Design the carrier for a drone's control radio, positioning module and T antenna. It closes the rear of the body and should survive being the first thing to touch the ground.

Positions from the craft's centre at ground level, y aft, z up:
- Two 5 mm standoffs at x = ±18.5, y = 141.5, free from z = 13 to 30. Ledges at z = 13 support the part there.
- Upper plate, z 30–33.5, ends at y = 146.5. Its notch is 23 mm wide at y = 137.5 and 31 mm at the end.
- Lower plate, z 6.5–10, also ends at y = 146.5. The side covers' rear walls, z 7–33, stand from x = ±16 outward and reach back to y = 148.3.
- A battery socket fills the space forward of y = 135.
- Receiver 11 x 16 x 3.5 mm; positioning module 18 x 16 x 6 mm, which must see the sky through plastic only. Both are taped in from the front.
- T antenna: 4.5 mm round body lying across the craft at y = 172, z = 4, with a 24 mm wide central moulding and a stem upward. It must come off by hand.

Loads are the 10 g landing on about 10 g of radios, and scrapes. 4,000 a year, outdoors.

The holder grips its standoffs and the antenna by stretch, so the material is TPU, injection moulded. A rigid plastic could crack at the clips when the tail scrapes.

Two eyes with 4.8 mm bores stretch over the 5 mm standoffs, about 4%, and need no screws. Between them is a box about 30 mm wide with side walls 1.5 to 2 mm thick, open to the front for the two modules. Its 1.5 mm roof fills the notch in the upper plate, so the positioning module looks up through plastic and not metal.

The box's hollow ends at y = 158, which leaves a back wall 1.4 to 1.5 mm thick above the stern's shelf. If it ran on to y = 159.5, where the body ends there, a window 26 mm wide and 7.6 mm high would leave the rear of the body open, and rain could blow in on the modules. The antenna's lead passes below the shelf.

Two struts run down and aft to the antenna. Each ends in a clip with a 4.2 mm bore and a 3.5 mm mouth. The 4.5 mm body snaps in from behind and pulls out by hand. The antenna's moulding sits in a 25 mm arch between the clips, which stops it from sliding sideways.

The stern is cored from below to keep its walls thin, and has two sunk panels. A shelf above carries three bosses, the middle one with an upright hole about 5.7 mm wide at its mouth.

CAD program (build123d, mm):

```python
"""Tail holder."""

import math
from functools import cache
from build123d import *

PLATE = 3.5
TUBE = 20
Z_MID = 20  # midway between the lower and the upper plate
Z_FLOOR, Z_CEILING = Z_MID - TUBE / 2, Z_MID + TUBE / 2
Z_UNDER, Z_TOP = Z_FLOOR - PLATE, Z_CEILING + PLATE
DRAFT = 1  # of all mouldings
BAY_X = 25
TAIL_Y = 146.5
HOLDER_NOTCH = [(11.5, 137.5), (15.5, TAIL_Y)]
TAIL_POST = (18.5, 141.5)
POST_D = 5
LIP_GAP = 0.3
LIP_DROP = 0.5
COVER_H = TUBE - LIP_GAP  # eyes and front side walls end just below the upper plate, which never clamps them
Z_COVER = Z_FLOOR + COVER_H
Z_RIM = Z_TOP - LIP_DROP
REBATE_DRAFT = 3
EYE_BORE = POST_D + 0.4
FOOT_H = 3
HOLDER_W, HOLDER_WALL, HOLDER_BACK, HOLDER_ROOF = 30.6, 2, 159.5, 1.5
HOLDER_STERN = (171.5, 174)  # its bowed back, at the sides and in the middle
HOLDER_EYE, HOLDER_GRIP = 8.2, POST_D - 0.2  # its eyes stretch over the standoffs
HOLDER_FRONT, HOLDER_BASE = TAIL_POST[1] - HOLDER_EYE / 2, Z_FLOOR + FOOT_H
HOLDER_ROOM = (HOLDER_BASE + HOLDER_WALL, Z_RIM - HOLDER_ROOF)  # floor and ceiling
SHELF_Z, WEB_Y = 23.5, 169
STRUT_W, STRUT_ROOT = 32, 19  # the two arms that end in the antenna's clips: width over both, height at the body
MID_BOSS_AT, MID_BOSS_D, MID_BOSS_LEAN, MID_BOSS_HOLE = (168.5, 27.2), 11.5, 28, 5.5  # the hole stands upright, not square to the face
SIDE_BOSS_AT, SIDE_BOSS_D, SIDE_BOSS_LEAN, SIDE_BOSS_TURN = (10.3, 166.6, 27.5), 10, 42, 25
SIDE_BOSS_FOOT = (8.8, 166, 11.6)  # x, y, diameter
SIDE_BOSS_CORE = (9.5, 164.4, 4)
STERN_PANEL = [(4.8, 13.6), (12.7, 9.9), (12.7, 21.8), (4.8, 21.8)]  # x, z
STERN_ARCH = [(12.5, -1), (12.5, 8.5), (5, 12), (3.5, 14)]
T_AT = (172, 4)
T_BODY = 4.5
T_CLIP, T_BORE, T_MOUTH = 7.4, T_BODY - 0.3, T_BODY - 1
BOTTOM = (Align.CENTER, Align.CENTER, Align.MIN)


def both(points):
    return [(s * x, y) for x, y in points for s in (1, -1)]


def symmetric(half):
    """The whole outline from its +x half."""
    return [*half, *((-x, y) for x, y in reversed(half))]


def outline(points, radius=0):
    """A polygon with rounded corners, facing +z."""
    area = sum(a[0] * b[1] - a[1] * b[0] for a, b in zip(points, [*points[1:], points[0]]))
    with BuildSketch() as shape:
        Polygon(*(points if area > 0 else points[::-1]), align=None)
        if radius:
            fillet(shape.vertices(), radius)
    return shape.sketch


def slope(height, angle=DRAFT):
    return height * math.tan(math.radians(angle))


HOLDER_STEP = TAIL_Y + LIP_GAP  # behind the plates
BAY_MOUTH = HOLDER_FRONT - 1
MID_BOSS_FACE = Plane(Pos(0, *MID_BOSS_AT) * Rot(-MID_BOSS_LEAN, 0, 0))
SIDE_BOSS_FACE = Plane(Pos(SIDE_BOSS_AT) * Rot(0, 0, SIDE_BOSS_TURN) * Rot(0, SIDE_BOSS_LEAN, 0))


def from_behind(y):
    """A sketch plane across the craft, looking forward; x and y on it are the craft's x and z."""
    return Plane.XZ.offset(-y)


@cache
def holder_keel():
    """All that lies under the holder, whose underside falls from the plates to the clips."""
    (ty, tz), r = T_AT, T_CLIP / 2
    with BuildPart() as under:
        with BuildSketch(Plane.YZ):
            add(outline([(HOLDER_FRONT - 40, -30), (ty + 40, -30), (ty + 40, tz), (ty, tz), (ty, tz - r), (HOLDER_STEP + slope(HOLDER_BASE - Z_UNDER, REBATE_DRAFT), Z_UNDER),
                         (HOLDER_STEP, HOLDER_BASE), (HOLDER_FRONT - 40, HOLDER_BASE)]))
            with Locations(T_AT):
                Circle(r, mode=Mode.SUBTRACT)
        extrude(amount=2 * HOLDER_W, both=True)
    return under.part


@cache
def holder_bay():
    """The bay of receiver and positioning module. Behind, it opens only below the shelf, for the antenna's lead; in front, the roof stands free of the walls, which lie under the top plate."""
    (floor, ceiling), start = HOLDER_ROOM, BAY_MOUTH
    mouth = Plane((0, start, 0), x_dir=(-1, 0, 0), z_dir=(0, 1, 0))
    with BuildPart() as bay:
        with BuildSketch(mouth), Locations((0, (floor + ceiling) / 2)):
            RectangleRounded(HOLDER_W - 2 * HOLDER_WALL, ceiling - floor, 1.2)
        extrude(amount=HOLDER_BACK - HOLDER_ROOF - start, taper=DRAFT)  # leaves a back wall as thick as the roof
        with BuildSketch(mouth), Locations((0, ceiling)):
            Rectangle(2 * BAY_X, ceiling - Z_COVER + slope(HOLDER_STEP - start), align=(Align.CENTER, Align.MAX))
        extrude(amount=HOLDER_STEP - start, taper=DRAFT)
    return bay.part


@cache
def holder_cores():
    """The stern and its bosses are hollow from below."""
    half, web, top, (x, y, d) = STERN_ARCH[0][0], WEB_Y - HOLDER_WALL, SHELF_Z - HOLDER_WALL, SIDE_BOSS_CORE
    with BuildPart() as cores:
        for front, height in ((HOLDER_STEP + HOLDER_WALL, HOLDER_BASE), (HOLDER_BACK - HOLDER_WALL, top)):
            extrude(outline(symmetric([(half, front), (half, web)]), 1.5), height, taper=DRAFT)
        with BuildPart():
            with Locations((x, y, top)):
                Cone(d / 2, d / 2 - slope(Z_TOP - top), Z_TOP - top, align=BOTTOM)
            split(bisect_by=SIDE_BOSS_FACE.offset(-HOLDER_WALL), keep=Keep.BOTTOM)
            mirror(about=Plane.YZ)
        with BuildPart():
            with Locations((0, MID_BOSS_AT[0], 0)):
                Cone(MID_BOSS_HOLE / 2 + slope(Z_TOP), MID_BOSS_HOLE / 2, Z_TOP, align=BOTTOM)
            split(bisect_by=MID_BOSS_FACE, keep=Keep.BOTTOM)
    return cores.part


@cache
def holder_panels():
    """The two sunk panels of the stern, the arch over the antenna's moulding, and its clips' bores and mouths."""
    face = T_AT[0] + T_CLIP
    with BuildPart() as panels:
        with BuildSketch(from_behind(face)):
            for s in (1, -1):
                add(outline([(s * x, z) for x, z in STERN_PANEL], 1.2))
            add(outline(symmetric(STERN_ARCH), 1))
        extrude(amount=face - WEB_Y, taper=DRAFT)
        with BuildSketch(Plane.YZ), Locations(T_AT):
            Circle(T_BORE / 2)
            jaw = [(0, T_MOUTH / 2), (T_BORE / 2, T_MOUTH / 2), (T_CLIP, T_CLIP / 2)]
            add(outline([(y, s * z) for s in (1, -1) for y, z in jaw[::s]]))
        extrude(amount=STRUT_W / 2 + 1, both=True)
    return panels.part


@cache
def make_tail_holder():
    """Carries receiver, positioning module and T antenna."""
    half, (ty, tz), (corner, stern), (boss_y, boss_z) = HOLDER_W / 2, T_AT, HOLDER_STERN, MID_BOSS_AT
    with BuildPart() as holder:
        with BuildSketch():
            with BuildLine():
                Polyline((half, corner), (half, TAIL_POST[1]), (-half, TAIL_POST[1]), (-half, corner))
                ThreePointArc((-half, corner), (0, stern), (half, corner))
            make_face()
            with Locations((0, TAIL_POST[1])):
                SlotCenterToCenter(2 * TAIL_POST[0], HOLDER_EYE)
        extrude(amount=Z_RIM, dir=(0, 0, 1))
        draft(holder.faces().sort_by(Axis.Z)[1:-1], Plane.XY, DRAFT)
        extrude(Plane.YZ * outline([(HOLDER_BACK, SHELF_Z), (stern, SHELF_Z), (stern, Z_RIM), (HOLDER_BACK - slope(Z_RIM - SHELF_Z), Z_RIM)]), half, both=True, mode=Mode.SUBTRACT)
        with BuildSketch(Plane.XY.offset(Z_COVER)):  # the roof fills the top plate's notch
            (inner, _), (outer, _) = HOLDER_NOTCH
            for s in (1, -1):
                add(outline([(s * x, y) for x, y in ((inner - 2 * LIP_GAP, HOLDER_FRONT), (outer - 3 * LIP_GAP, HOLDER_STEP), (BAY_X, HOLDER_STEP), (BAY_X, HOLDER_FRONT))]))
        extrude(amount=Z_RIM - Z_COVER, mode=Mode.SUBTRACT)
        with BuildPart():  # struts
            with BuildSketch(Plane.YZ):
                add(outline([(HOLDER_STEP + 2, 0), (ty, 0), (ty, tz + T_CLIP / 2), (HOLDER_STEP + 2 + slope(STRUT_ROOT), STRUT_ROOT)]))
                with Locations(T_AT):
                    Circle(T_CLIP / 2)
            extrude(amount=STRUT_W / 2, both=True)
            extrude(outline(symmetric([(STRUT_W / 2, HOLDER_FRONT), (STRUT_W / 2, ty + T_CLIP)])), Z_TOP, taper=DRAFT, mode=Mode.INTERSECT)
        with BuildPart():  # the column, which ends in the middle boss
            with Locations((0, boss_y, 0)):
                Cone(MID_BOSS_D / 2 + slope(boss_z), MID_BOSS_D / 2 - slope(Z_TOP - boss_z), Z_TOP, align=BOTTOM)
            split(bisect_by=MID_BOSS_FACE, keep=Keep.BOTTOM)
        with BuildPart():  # two closed bosses that look outward
            x, y, d = SIDE_BOSS_FOOT
            with BuildSketch(Plane(Pos(x, y, SHELF_Z) * Rot(0, 0, SIDE_BOSS_TURN))):
                Circle(d / 2)
            with BuildSketch(SIDE_BOSS_FACE):
                Circle(SIDE_BOSS_D / 2)
            loft()
            mirror(about=Plane.YZ)
        with Locations([(x, y, HOLDER_BASE) for x, y in both([TAIL_POST])]):
            Cylinder(HOLDER_GRIP / 2, TUBE, align=BOTTOM, mode=Mode.SUBTRACT)
            Cone(EYE_BORE / 2, HOLDER_GRIP / 2, 1, align=BOTTOM, mode=Mode.SUBTRACT)
        for room in (holder_keel(), holder_bay(), holder_cores(), holder_panels()):
            add(room, mode=Mode.SUBTRACT)
    return holder.part


result = make_tail_holder()
```
